A combat robot's drive is switched by two servos that press roller switches. One plate, on rubber mounts, holds them all. Positions are from its centre, y to the rear.

- Servo cases, 40.4 × 20 mm, hang through it, centred at (±37.1, 0). M3 screws are spaced 49.5 × 10 mm round each. A lead leaves the case's inner end below the plate.
- Four switches each take two M3 screws, at (±51.0, ±21.0) and (±28.8, ±31.3). Each roller must be adjustable by about 1 mm either way.
- Four M4 mount studs stand at (±46, ±32). In a crash the plate sways 2.5 mm in any direction.
- Two fixed walls, at x = ±64 to ±68, end at y = -42.
- Switch terminals at 12 V stand just above it.
- One is needed a year.

Live terminals sit close above the plate and it gets shaken hard, so it is polycarbonate: an insulator that bends before it cracks. A 3 mm sheet is drilled and routed in one set-up.

It measures 134 × 80 mm, enough to surround every screw. Square front corners would come within 2 mm of the fixed walls, less than the sway. With 10 mm radii the gap is 3.9 mm.

Each switch has one round 3.4 mm hole and one slot. It swings about the round hole's screw, and the slot lets the other screw move 1.2 mm either way. The slot is at the roller's end, so the movement there sets the trip point.

The servo openings are 41.2 × 21 mm. A 5 mm notch at the inner end lets the lead pass as the servo drops in. A 12 mm hole in the middle takes the leads through.

The part in FreeCAD (millimetres):

```python
"""Switch plate."""

import FreeCAD as App
import Part
from FreeCAD import Vector

FOOT_X = 46
DECK_W = 134
DECK_L = 80
DECK_T = 3
DECK_CORNER = 10
DECK_HOLE = 12
MOUNT_Y = 32
SERVO_X = 27
SERVO_L = 40.4
SERVO_W = 20
SERVO_AXIS = 10.1
SERVO_HOLES = (49.5, 10)
SERVO_NOTCH = 5
CAM_BASE = 9
SWITCH_TRIM = 1.2  # each way, in the slot of the screw under a roller
V3_T = 10.3
V3_HOLES = (22.2, 10.3)
V3_HINGE = (-11.5, 8.2)
V3_LEVER = 25
V3_TILT = 6.9
V3_ROLLER = 4.8
V3_RISE = 3.6
SPACER_H = 10
CLEAR = {3: 3.4, 4: 4.5, 5: 5.5, 6: 6.6}
ROLLER_AT = Vector(*V3_HINGE) + App.Rotation(Vector(0, 0, 1), V3_TILT).multVec(Vector(V3_LEVER, V3_RISE, 0))
SWITCH_OFF = CAM_BASE + V3_ROLLER / 2 + ROLLER_AT.y
FLIP = App.Rotation(Vector(1, 0, 0), 180)


def corners(x, y):
    return [(sx * x, sy * y) for sx in (-1, 1) for sy in (-1, 1)]


SERVO_MID = SERVO_AXIS - SERVO_L / 2
SERVO_EAR_HOLES = [(SERVO_MID + x, y) for x, y in corners(SERVO_HOLES[0] / 2, SERVO_HOLES[1] / 2)]
V3_SCREWS = [(s * V3_HOLES[0] / 2, -s * V3_HOLES[1] / 2) for s in (-1, 1)]
SERVOS_ON_DECK = [
    App.Placement(Vector(-SERVO_X, 0, 0), App.Rotation()),
    App.Placement(Vector(SERVO_X, 0, 0), App.Rotation(Vector(0, 0, 1), 180)),
]
SWITCHES_BY_SERVO = [
    App.Placement(Vector(-ROLLER_AT.x, -SWITCH_OFF, SPACER_H), App.Rotation()),
    App.Placement(Vector(-ROLLER_AT.x, SWITCH_OFF, SPACER_H + V3_T), FLIP),
]


def spot(place, x, y):
    return place.multVec(Vector(x, y, 0))


def deck_holes():
    """({diameter: places}, places of the slots) in the switch plate. A switch swings about one screw and is set by the other."""
    ears = [spot(servo, *p) for servo in SERVOS_ON_DECK for p in SERVO_EAR_HOLES]
    pivots, slots = ([spot(servo * switch, *p) for servo in SERVOS_ON_DECK for switch in SWITCHES_BY_SERVO] for p in V3_SCREWS)
    return {CLEAR[4]: corners(FOOT_X, MOUNT_Y), CLEAR[3]: [(p.x, p.y) for p in ears + pivots]}, [(p.x, p.y) for p in slots]


def rounded_block(x, y, length, width, radius):
    """Block as thick as the deck, centred on (x, y), with round upright edges."""
    block = Part.makeBox(length, width, DECK_T, Vector(x - length / 2, y - width / 2, 0))
    upright = [e for e in block.Edges if e.BoundBox.ZLength > DECK_T / 2]
    return block.makeFillet(radius, upright)


def slot_block(x, y, centers, width, angle=0):
    """Slot as thick as the deck, centred on (x, y), with its length turned by angle from x."""
    a, r = centers / 2, width / 2
    outline = [
        Part.LineSegment(Vector(-a, -r, 0), Vector(a, -r, 0)),
        Part.Arc(Vector(a, -r, 0), Vector(a + r, 0, 0), Vector(a, r, 0)),
        Part.LineSegment(Vector(a, r, 0), Vector(-a, r, 0)),
        Part.Arc(Vector(-a, r, 0), Vector(-a - r, 0, 0), Vector(-a, -r, 0)),
    ]
    block = Part.Face(Part.Wire([c.toShape() for c in outline])).extrude(Vector(0, 0, DECK_T))
    block.rotate(Vector(0, 0, 0), Vector(0, 0, 1), angle)
    block.translate(Vector(x, y, 0))
    return block


holes, slots = deck_holes()
plate = rounded_block(0, 0, DECK_W, DECK_L, DECK_CORNER)
plate = plate.cut(Part.makeCylinder(DECK_HOLE / 2, DECK_T))  # for the servo leads
for servo in SERVOS_ON_DECK:
    mid = spot(servo, SERVO_MID, 0)
    plate = plate.cut(rounded_block(mid.x, mid.y, SERVO_L + 0.8, SERVO_W + 1, 2))
    axis = spot(servo, SERVO_AXIS, 0)
    plate = plate.cut(slot_block(axis.x, axis.y, 2, SERVO_NOTCH))  # lets the lead pass as the servo goes in
for x, y in slots:
    plate = plate.cut(slot_block(x, y, 2 * SWITCH_TRIM, CLEAR[3], 90))
for d, places in holes.items():
    for x, y in places:
        plate = plate.cut(Part.makeCylinder(d / 2, DECK_T, Vector(x, y, 0)))

result = plate.removeSplitter()
Part.show(result)
```
